- Keeps a trailer's latch lever in the middle of its channel by filling the space on one side of it.
- It slips over a 14 mm spigot that stands 33.3 mm out from the channel's wall and ends at a shoulder 18 mm across.
- The lever shares the spigot. It is 6 mm thick, has a 14.5 mm hole, and runs against the shoulder.
- The lever must swing freely with painted faces, but wander by no more than about 1 mm.
- Side loads are small: only a hand pulling askew.
- Wet, dirty surroundings. 3,000 a year.

Nothing here but length matters much, so the collar is a plain ring sawn from mild steel S235 tube and zinc plated.

The length is 26.4 mm. With the 6 mm lever that leaves 0.9 mm on the 33.3 mm spigot, enough for paint and free swing and still inside the 1 mm allowed.

The outside is 18 mm, the same as the shoulder, so the lever is guided by equal faces on both sides. A 1.8 mm wall gives a 14.4 mm bore, which slides over the spigot by hand and still overlaps the lever round its 14.5 mm hole.

CAD program (OpenSCAD, mm):

```openscad
// Pivot collar.

$fn = 96;

BAR_T = 3;
BAR_W = 66;
LEVER_T = 6;
LEVER_PLAY = 0.3;
SLEEVE_D = 18;
COLLAR_WALL = 1.8;
SLEEVE_SPIGOT = (BAR_W + LEVER_T) / 2 - BAR_T + LEVER_PLAY;
COLLAR_L = SLEEVE_SPIGOT - LEVER_T - 3 * LEVER_PLAY;
outside = SLEEVE_D;
bore = SLEEVE_D - 2 * COLLAR_WALL;
length = COLLAR_L;

linear_extrude(height = length)
    difference() {
        circle(d = outside);
        circle(d = bore);
    }
```
